This is the root bone of a robot finger, 300 a year, turning 90 degrees on a 2.5 mm dowel through a fixed bracket 11 mm wide; neighbouring fingers stand 19 mm away. From the knuckle (x along the finger, y out of its back), a rod 2 mm thick pulls with up to 370 N on an M3 axle screw with a 2.51 mm journal at (4.8, -6.9), and the bracket offers a flat 4.1 mm below the knuckle to stop the finger 2 degrees past straight. The next segment's tongue, 7 mm wide, turns at (48, 0), and a link pivots at (52.3, 1.6), both on M2.5 axle screws with 2.01 mm journals; another link, 3 mm wide, runs inside from (5.5, 3.4) to (51.4, -5.5), and the fingertip, 83.5 mm out, takes 10 N, or 8 N sideways.

The bone is a tube with a fork at each end. I mill it whole from 7075, so that no joint down the middle has to carry the side load.

The root fork is 11.3 mm wide inside and 16 mm outside. Its cheeks are 2.35 mm thick at the knuckle and grip the dowel in press-fit holes. Eight newtons at the tip make 0.67 N m, which the cheeks take as a couple of about 49 N. The window runs to x = 14.5 mm, and on the back to 23 mm.

Two lugs, each 5.5 mm thick, hold the drive screw either side of the rod. Their tops are cut flat at y = -4.1 mm, so they land on the bracket's flat and form the stop.

A 9 mm bore from the root gives the inner link its path and opens into the front fork, 7.3 mm wide. Each joint screw threads into one cheek and lies snug in a blind hole in the other, so the joint opens with a screwdriver. The side between the forks has no screw: the bone is one piece, so even a small M1.6 there would hold nothing, and would cost a tapped hole and a counterbore.

The model, in build123d:

```python
"""First segment medium."""

import cmath
import math
from build123d import *

def polar(radius, degrees):
    return cmath.rect(radius, math.radians(degrees))


PIVOT = 2.5
PIN_BORE, PIVOT_BORE = 2.05, 2.55    # eyes and bushes, as reamed
RUN = 0.04                           # a reamed bore over its ground journal; pressing closes a bush by 0.01, which leaves 0.03 to run in
SNUG = 0.02                          # a reamed seat over a journal that stands still in it
JOURNAL, AXLE = PIN_BORE - RUN, PIVOT_BORE - RUN  # as ground
PIVOT_SEAT = PIVOT - 0.015           # takes a 2.5 m6 dowel as a press fit
SIDE_PLAY = 0.15
LEAD_IN = 0.3
DRILL_POINT = 140
FINGER_SIZES = {"long": (50, 22.5), "medium": (48, 21.5), "short": (43, 19.5)}
DRIVE_PIN = polar(8.4, -55)          # on the first segment
DRIVE_LUG_R, DRIVE_LUG_Z = 3, (1.5, 7)  # two lugs hold the pin either side of the rod
TIP_ANCHOR = polar(4.6, 20)
KNUCKLE_W = 11
KNUCKLE_PIN_L = 16
LEDGE_Y = -4.1
TONGUE_W = 7
FIRST_BORE_D, FIRST_BORE_Y, FIRST_BORE_SHORT = 9, -0.9, 8.5
FIRST_WINDOW, FIRST_BACK_WINDOW, FIRST_SLOT, FIRST_END = 14.5, 23, 11, 6.5
BLIND_Z = 6
JOINT_SCREW, JOINT_SEAT = (3.5, 0.9, 2.5, 2.95, JOURNAL, 12.1, 1.8, 0.9), (3.6, 6.6)  # the counterbore's diameter and floor
DRIVE_SCREW, DRIVE_SEAT_D, DRIVE_THREAD = (4.4, 1.3, 3, 3.9, AXLE, 13.5, 2.3, 0.9), 4.6, 4.7
FAR = 60


def xy(point):
    return point.real, point.imag


def flat(point, degrees=0, z=0):
    return Pos(point.real, point.imag, z) * Rot(0, 0, degrees)


def oval(x, y0, y1, z0, z1, back, palm):
    """A section across x. Fullness 2 is an ellipse, 5 nearly a rectangle."""
    points = []
    for step in range(32):
        way = polar(1, 180 + step * 360 / 32)
        n = back if way.real > 0 else palm
        way /= (abs(way.real) ** n + abs(way.imag) ** n) ** (1 / n)
        points.append(Vector(x, (y0 + y1 + (y1 - y0) * way.real) / 2, (z0 + z1 + (z1 - z0) * way.imag) / 2))
    return Face(Wire([Edge.make_spline(points, periodic=True, parameters=list(range(33)))]))


def limb(rows):
    """A smooth limb through rows of x, y0, y1, half width and fullness."""
    with BuildPart() as body:
        loft([oval(x, y0, y1, -half, half, n, n) for x, y0, y1, half, n in rows])
    return body.part


def outline(*corners):
    """A face through corners (x, y) or (x, y, radius)."""
    with BuildSketch() as shape:
        with BuildLine():
            Polyline([c[:2] for c in corners], close=True)
        make_face()
        for x, y, radius in (c for c in corners if len(c) == 3):
            fillet(shape.vertices().sort_by_distance((x, y, 0))[0], radius)
    face = shape.sketch.face()
    return face if face.normal_at().Z > 0 else -face


def rod(diameter, start, end):
    way = Vector(end) - Vector(start)
    return Solid.make_cylinder(diameter / 2, way.length, Plane(start, z_dir=way))


def cross_hole(point, diameter, z0=-FAR, z1=FAR):
    return rod(diameter, (*xy(point), z0), (*xy(point), z1))


def lead_in(point, diameter, z):
    """The chamfer at the mouth of a hole that opens toward -z."""
    return flat(point, 0, z - 1) * Solid.make_cone(diameter / 2 + LEAD_IN + 1, diameter / 2 - LEAD_IN, 2 * LEAD_IN + 1)


def level(y):
    """The plane at height y, with x and z as its axes; it faces the palm."""
    return Plane.XZ.offset(-y)


def fork_slot(start, width, radius=None, way=1):
    """A slot with a round end at start, open toward +x or -x; seen from the back."""
    radius = radius or width / 2 - 0.05
    return outline((start, -width / 2, radius), (start + way * FAR, -width / 2), (start + way * FAR, width / 2), (start, width / 2, radius))


def make_first_segment(size):
    length = FINGER_SIZES[size][0]
    step = (length + 14) / 6
    sections = [(-7.6, 7.4, 8, 4.5), (-8.6, 8.2, 8, 4.5), (-7.9, 7.5, 7.5, 3.4), (-7, 6.5, 7, 2.7), (-6.8, 6.3, 6.8, 2.6), (-6.9, 6.5, 7.1, 2.8), (-7, 6.7, 7.3, 3)]
    side = outline((-5.2, 5, 1.5), (-3.4, -3, 3), (3, -10), (length - 13.5, -10), (length + 3, -2.4, 3), (length + FIRST_END, -0.6, 1.5), (length + FIRST_END, 3, 3), (length + FIRST_END - 2.5, 10), (5, 10))
    window_w = KNUCKLE_W + 2 * SIDE_PLAY
    with BuildPart() as segment:
        add(limb([(-6.5 + k * step, *section) for k, section in enumerate(sections)]))
        extrude(side, FAR, both=True, mode=Mode.INTERSECT)
        extrude(level(0) * fork_slot(FIRST_WINDOW, window_w, 4, -1), FAR, both=True, mode=Mode.SUBTRACT)
        extrude(level(FAR) * fork_slot(FIRST_BACK_WINDOW, window_w, 4.5, -1), FAR - FIRST_BORE_Y - 1, mode=Mode.SUBTRACT)
        extrude(level(0) * fork_slot(length - FIRST_SLOT, TONGUE_W + 2 * SIDE_PLAY), FAR, both=True, mode=Mode.SUBTRACT)
        with BuildSketch(mode=Mode.PRIVATE) as lug:  # the drive lugs
            with Locations(xy(DRIVE_PIN)):
                Circle(DRIVE_LUG_R)
                Rectangle(2 * DRIVE_LUG_R, 2 * DRIVE_LUG_R, align=(Align.CENTER, Align.MIN))
            split(bisect_by=level(LEDGE_Y))
        for way in (1, -1):
            extrude(Pos(0, 0, way * DRIVE_LUG_Z[0]) * lug.sketch, DRIVE_LUG_Z[1] - DRIVE_LUG_Z[0], dir=(0, 0, way))
        radius, end = FIRST_BORE_D / 2, length - FIRST_BORE_SHORT
        passage = outline((0, 0), (0, radius), (end, radius), (end + radius / math.tan(math.radians(DRILL_POINT / 2)), 0))
        revolve(Pos(0, FIRST_BORE_Y) * passage, Axis((0, FIRST_BORE_Y, 0), (1, 0, 0)), mode=Mode.SUBTRACT)
        add([cross_hole(0j, PIVOT_SEAT), lead_in(0j, PIVOT_SEAT, -KNUCKLE_PIN_L / 2)], mode=Mode.SUBTRACT)
        seat = -DRIVE_LUG_Z[1]
        add([cross_hole(DRIVE_PIN, AXLE + SNUG), cross_hole(DRIVE_PIN, DRIVE_SCREW[2], -FAR, seat + DRIVE_THREAD), cross_hole(DRIVE_PIN, DRIVE_SEAT_D, -FAR, seat)], mode=Mode.SUBTRACT)
        add([hole for point in middle_joint_screws(size) for hole in joint_screw_hole(point)], mode=Mode.SUBTRACT)
    return segment.part


def middle_joint_screws(size):
    return [FINGER_SIZES[size][0] + point for point in (0j, TIP_ANCHOR)]


def joint_screw_hole(point):
    seat_d, seat = JOINT_SEAT
    return [cross_hole(point, seat_d, -FAR, -seat), cross_hole(point, JOINT_SCREW[2], -FAR, 0), cross_hole(point, JOURNAL + SNUG, 0, BLIND_Z)]


result = [make_first_segment(size) for size in FINGER_SIZES if size == 'medium'][0]
```
